This is a servo's output: gear and shaft, 0.8 N m at stall, 95° each way. Heights are in mm from the lower bearing's underside. A 14-tooth pinion drives it at 10.2 centres, ratio 2.64: module 0.4, 20°, shift +0.3, z 1.8 to 5.3. Above the pinion, on its axis, a Ø13.3 wheel turns up to z 6.8. Both bearings are 6x10x2.5. The lower, z 0 to 2.5, has its inner ring on a fixed boss; the upper, from z 7.4, has its outer ring in the case. A sprung sensor tab, 1.68 thick, rises on the axis to z 4.8 and must follow without play. Fixed nylon lugs, from radius 5.05 and z 5.1 upward, must stop it at 95° to each side of the direction away from the pinion; their faces are 1 mm off the radial line. On top, z 10.7 to 13.9, goes the standard 25-tooth spline, 5.9 over 5.3, with an M3 thread. End wall at radius 7.8. 20,000 yearly.

Gear, shaft, spline, stop and sensor slot share one axis and one load, so they are one piece. Cutting all that from bar takes many set-ups; metal injection moulding in 42CrMo4 forms the blank at once. Then it is tapped, hobbed, hardened and ground at both bearing seats.

The 37 teeth are 3 mm wide and carry 0.8 N m / 7.4 mm = 108 N. Their root diameter is 13.56 mm. The hub below is 12.4 mm and the stop ends at 6.6 mm radius, so the hob passes both.

The lower bearing's outer ring fits inside the hub, with a relief above so that the fixed inner ring runs free. Over it, a 1.6 mm slot with a lead-in squeezes the sensor's tab.

The stop is 2 mm wide and meets each lug flat: 138 N over 1.47 x 1.9 mm, 49 MPa on the nylon. A 6.6 mm collar clears the neighbouring wheel by 0.27 mm.

The part in CadQuery (millimetres):

```python
"""Output gear."""

from math import acos, cos, pi, radians, sin, sqrt, tan
import cadquery as cq

DECK_Z = 15.5
BREAK = 0.1
LEAD_IN = 0.3
PRESSURE_ANGLE, BACKLASH = 20, 0.01  # degrees, and mm off each tooth
MODULE, TEETH, SHIFT = 0.4, 37, -0.3
TIP_D = MODULE * (TEETH + 2 + 2 * SHIFT)
ROOT_D = MODULE * (TEETH - 2.5 + 2 * SHIFT)

BUSH_L = 1.2
END_PLAY = 0.1
FIRST_WHEEL_T = 0.9
FIRST_PINION_B = 2.1
DECK_BUSH_Z = DECK_Z - 0.8
FIRST_Z = DECK_BUSH_Z + BUSH_L + END_PLAY
THIRD_Z = FIRST_Z + FIRST_WHEEL_T + FIRST_PINION_B + END_PLAY
BEARING_BORE, BEARING_OUTSIDE, BEARING_WIDTH = 6, 10, 2.5
LOWER_BEARING_Z, UPPER_BEARING_Z, BEARING_FIT = DECK_Z + 1.8, 24.7, 0.01
COLLAR_Z = UPPER_BEARING_Z - 2 * END_PLAY
OUTPUT_HUB_D, OUTPUT_B, OUTPUT_COLLAR_D, RELIEF_D, RELIEF_H = 12.4, 3, 6.6, 9, 0.3
SPLINE_TEETH, SPLINE_D, SPLINE_ROOT_D, SPLINE_Z0, SPLINE_Z1 = 25, 5.9, 5.3, 28, 31.2  # the standard 25-tooth servo spline
SLOT_L, SLOT_W, SLOT_H = 4.4, 1.6, 2.2  # drives the potentiometer
HORN_THREAD, HORN_TAP_DRILL, HORN_TAP_L, HORN_DRILL_L = 3, 2.5, 5.6, 6.8  # M3
STOP_R, STOP_W, STOP_Z = 6.6, 2, 24.3  # the stop on the output gear


def up(z):
    return cq.Workplane("XY", origin=(0, 0, z))


def turned(points):
    """A round piece, from the (radius, z) corners of its half section."""
    return cq.Workplane("XZ").polyline(points).close().revolve(360, (0, 0), (0, 1))


def tooth_gaps(z):
    """All the gaps of an involute gear that has a tooth on +x."""
    angle, pitch_r = radians(PRESSURE_ANGLE), MODULE * TEETH / 2
    base_r, root_r, out_r = pitch_r * cos(angle), ROOT_D / 2, TIP_D / 2 + 0.03
    thickness = MODULE * (pi / 2 + 2 * SHIFT * tan(angle)) - BACKLASH

    def flank(r, side):
        roll = acos(min(base_r / r, 1))
        half = pi / TEETH - thickness / (2 * pitch_r) - (tan(angle) - angle) + tan(roll) - roll
        return r * cos(half), side * r * sin(half)

    start_r = max(base_r, root_r)
    mid_r = start_r + 0.4 * (out_r - start_r)
    gap = (
        cq.Workplane("XY")
        .moveTo(*flank(root_r, 1))
        .lineTo(*flank(start_r, 1))
        .threePointArc(flank(mid_r, 1), flank(out_r, 1))
        .lineTo(out_r + MODULE, 0)
        .lineTo(*flank(out_r, -1))
        .threePointArc(flank(mid_r, -1), flank(start_r, -1))
        .lineTo(*flank(root_r, -1))
        .threePointArc((root_r, 0), flank(root_r, 1))
        .close()
        .extrude(OUTPUT_B)
        .val()
    )
    return up(z).polarArray(0, 180 / TEETH, 360, TEETH).eachpoint(lambda loc: gap.moved(loc), True)


def spline_corners():
    """Straight serrations, with a land on each crest and in each root."""
    corners = [(d / 2, 2 * pi * (k + share) / SPLINE_TEETH) for k in range(SPLINE_TEETH)
               for d, share in ((SPLINE_D, -0.1), (SPLINE_D, 0.1), (SPLINE_ROOT_D, 0.4), (SPLINE_ROOT_D, 0.6))]
    return [(r * cos(a), r * sin(a)) for r, a in corners]


def output_blank():
    """Wheel, stop, shaft and spline in one, before the teeth are cut; z = 0 is the face of the hub that takes the lower bearing"""
    teeth, collar, spline, top = (z - LOWER_BEARING_Z for z in (THIRD_Z, COLLAR_Z, SPLINE_Z0, SPLINE_Z1))
    journal, tip, hub, deep = (BEARING_BORE - BEARING_FIT) / 2, TIP_D / 2, OUTPUT_HUB_D / 2, BEARING_WIDTH

    gear = up(spline).polyline(spline_corners()).close().extrude(top - spline)
    gear = gear.cut(turned([(SPLINE_ROOT_D / 2 - BREAK, top), (SPLINE_D / 2 + BREAK, top - LEAD_IN - 2 * BREAK), (SPLINE_D / 2 + BREAK, top)]))
    gear = gear.union(turned([
        (0, 0), (hub, 0), (hub, teeth), (tip, teeth), (tip, teeth + OUTPUT_B - BREAK), (tip - BREAK, teeth + OUTPUT_B), (OUTPUT_COLLAR_D / 2, teeth + OUTPUT_B),
        (OUTPUT_COLLAR_D / 2, collar), (journal, collar), (journal, spline), (0, spline)]))

    # the stop, which ends inside the teeth's roots
    stop_x = sqrt(STOP_R**2 - (STOP_W / 2) ** 2)
    gear = gear.union(
        up(teeth + OUTPUT_B)
        .moveTo(0, -STOP_W / 2)
        .lineTo(stop_x, -STOP_W / 2)
        .threePointArc((STOP_R, 0), (stop_x, STOP_W / 2))
        .lineTo(0, STOP_W / 2)
        .close()
        .extrude(STOP_Z - THIRD_Z - OUTPUT_B)
    )

    # underneath: the bearing's seat, a relief over its inner ring, and the slot that turns the potentiometer, with a lead-in
    seat, floor = (BEARING_OUTSIDE - BEARING_FIT) / 2, deep + RELIEF_H
    gear = gear.cut(turned([
        (0, 0), (seat + LEAD_IN, 0), (seat, LEAD_IN), (seat, deep),
        (RELIEF_D / 2, deep), (RELIEF_D / 2, floor), (0, floor)]))
    gear = gear.cut(up(floor).slot2D(SLOT_L, SLOT_W).extrude(SLOT_H))
    gear = gear.cut(
        up(floor)
        .slot2D(SLOT_L + 2 * LEAD_IN, SLOT_W + 2 * LEAD_IN)
        .workplane(offset=LEAD_IN)
        .slot2D(SLOT_L, SLOT_W)
        .loft(ruled=True)
    )

    # on top: the thread for the horn screw
    thread, drill = HORN_THREAD / 2, HORN_TAP_DRILL / 2
    return gear.cut(turned([
        (0, top), (thread + 2 * BREAK, top), (thread, top - 2 * BREAK), (thread, top - HORN_TAP_L),
        (drill, top - HORN_TAP_L), (drill, top - HORN_DRILL_L), (0, top - HORN_DRILL_L)]))


result = output_blank().cut(tooth_gaps(THIRD_Z - LOWER_BEARING_Z))
```
